At the front of an indoor delivery robot, this bracket carries a sliding bumper and takes its blows, up to the 190 N that the tyres can push with and short knocks above that. Heights are from the floor plate's top, x from the centre and y from the drive axle, forward negative: it screws down with M5 at (±47, -237) and leans back on two castor brackets whose faces stand at y -222 from x 70 to 178, up to 40 mm high; it holds two bumper guides with 9 mm press seats at x ±162, height 25, and four bumper tongues land on its front at x ±33 and ±104, height 37 to 40. Castor wheels swing through below it at x 124 ± 40, up to 14 mm high, two cameras need 78 mm clear at its foot and fix with M3 at x ±11, height 25, two microswitches lie at x ±70, y -238 with M2 screws 9.5 mm apart, and the pushed-in bumper leaves room to y -257 in the middle; 1,500 are needed a year.

The bracket is a wall that stops the bumper and a foot that holds it down, so one bend in 4 mm S235 makes it. The wall is 356 mm wide and 42 mm high, enough for the guides and all four tongues. Its back lies against the castor brackets, which take a knock on the two outer tongues directly instead of leaving it to the bend. The two inner tongues land 37 mm short of those brackets, with nothing behind the wall, so there it carries the load across to them. With all 190 N on these two, the strip above the camera gap, 25 mm high less a 3 mm camera hole and 4 mm thick, bears 95 N x 37 mm = 3,500 N mm, or 60 MPa against a yield point of 235 MPa; a knock in the middle of more than about four times that push could bend it for good. That is too little for a bumper, so a steel bar 130 mm long, 15 mm high and 8 mm thick must be welded along the back of the strip before plating, between the castor brackets and above the camera holes. Even alone it would bear the 3,500 N mm at 22 MPa, which leaves room for ten times the push; a run into a post at full speed has yet to show that this is enough.

Outside x ±82 the foot is cut away and the wall starts 17 mm up, so the castors swing beneath it. A gap 78 mm wide splits the foot for the cameras. The two feet that remain follow the curve of the bumper's inside, about half a millimetre behind it at the end of the stroke, so they back it up if it gives.

The guide seats are reamed for the press fit. The small M2 and M3 holes are tapped in the sheet, and the bracket is zinc plated.

CAD program (OpenSCAD, mm):

```openscad
// Nose bracket.

$fn = 96;
eps = 0.01;

WALL = 3;
BASE_BOW = 850;
BAND = [[34, 255.5], [47, 258.5], [60, 260], [73, 260.5], [86, 259.5]];  // height, half length
BUMPER_LEAD = 10;
BUMP = 8;
FLOOR_Z = 38;
FLOOR_T = 8;
CASTOR_Y = 190;
HAT_W = 64;
// the bracket arches over the castors
END_T = 4;
END_W = 356;
END_H = 36;
END_ARCH = 17;
ARCH_R = 4;
NOSE_H = 42;
NOSE_FOOT = 34.5;
NOSE_FOOT_W = 164;
NOSE_GAP = 78;
NOSE_SCREW = [47, 237];
WINDOW_PLAY = 0.5;
GUIDE_X = 162;
GUIDE_Z = 71;
GUIDE_SEAT = 9;
EYE_BRACKET_SCREW_X = 11;
EYE_BRACKET_SCREW_D = 3;
SWITCH_X = 70;
SWITCH_Y = 238;
SWITCH_HOLES = 9.5;
SWITCH_SCREW_D = 2;
CLEAR_5 = 5.5;
SIDES = [-1, 1];
FLOOR_TOP = FLOOR_Z + FLOOR_T;
NOSE_Y = CASTOR_Y + HAT_W / 2;  // the castor brackets back the nose bracket against a knock

// The value at that run, on a smooth curve through the rows that never overshoots them.
function blend(rows, run) =
    let (
        n = len(rows) - 1,
        rates = [for (i = [0 : n - 1]) (rows[i + 1][1] - rows[i][1]) / (rows[i + 1][0] - rows[i][0])],
        slopes = [
            rates[0],
            for (i = [1 : n - 1])
                let (p = rates[i - 1], q = rates[i])
                p * q > 0 ? 2 * p * q / (p + q) : 0,
            rates[n - 1]
        ],
        k = len([for (i = [1 : n - 1]) if (run > rows[i][0]) i]),
        a = rows[k][1],
        b = rows[k + 1][1],
        span = rows[k + 1][0] - rows[k][0],
        t = (run - rows[k][0]) / span
    )
    a + (b - a) * t * t * (3 - 2 * t)
      + span * t * (1 - t) * ((1 - t) * slopes[k] - t * slopes[k + 1]);

function arc(centre, r, from, to, steps = 24) =
    [for (i = [0 : steps]) let (a = from + (to - from) * i / steps) centre + r * [cos(a), sin(a)]];

// The room inside the bowed front of the band, with the bumper pushed right in.
module stroke_end(z, play) {
    translate([0, BUMP - BUMPER_LEAD - blend(BAND, z) + BASE_BOW, -eps])
        cylinder(r = BASE_BOW - WALL - 0.1 - play, h = NOSE_H + 2 * eps, $fn = 1440);
}

// Bent sheet; the inside radius is its thickness.
module folded() {
    bend = [-2 * END_T, 2 * END_T];
    rotate([90, 0, 90])
        linear_extrude(END_W, center = true)
            polygon(concat(
                [[-NOSE_FOOT, 0]],
                arc(bend, 2 * END_T, -90, 0),
                [[0, NOSE_H], [-END_T, NOSE_H]],
                arc(bend, END_T, 0, -90),
                [[-NOSE_FOOT, END_T]]
            ));
}

module arch(width) {
    translate([0, eps, 0])
        rotate([90, 0, 0])
            linear_extrude(END_H + eps)
                offset(r = ARCH_R)
                    square([width - 2 * ARCH_R, 2 * (END_ARCH - ARCH_R)], center = true);
}

module hole(d, depth = 30) {
    cylinder(d = d, h = 2 * depth, center = true);
}

difference() {
    intersection() {
        folded();
        translate([0, NOSE_Y, 0]) stroke_end(FLOOR_TOP, WINDOW_PLAY);
    }

    arch(NOSE_GAP);  // room for the cameras

    for (s = SIDES) {
        translate([s * (NOSE_FOOT_W + END_W) / 2, 0, 0]) arch(END_W);

        translate([s * NOSE_SCREW[0], NOSE_Y - NOSE_SCREW[1], 0]) hole(CLEAR_5);

        for (k = SIDES)
            translate([s * SWITCH_X + k * SWITCH_HOLES / 2, NOSE_Y - SWITCH_Y, 0])
                hole(SWITCH_SCREW_D);

        translate([s * EYE_BRACKET_SCREW_X, 0, GUIDE_Z - FLOOR_TOP])
            rotate([90, 0, 0]) hole(EYE_BRACKET_SCREW_D);

        translate([s * GUIDE_X, 0, GUIDE_Z - FLOOR_TOP])
            rotate([90, 0, 0]) hole(GUIDE_SEAT);
    }
}
```
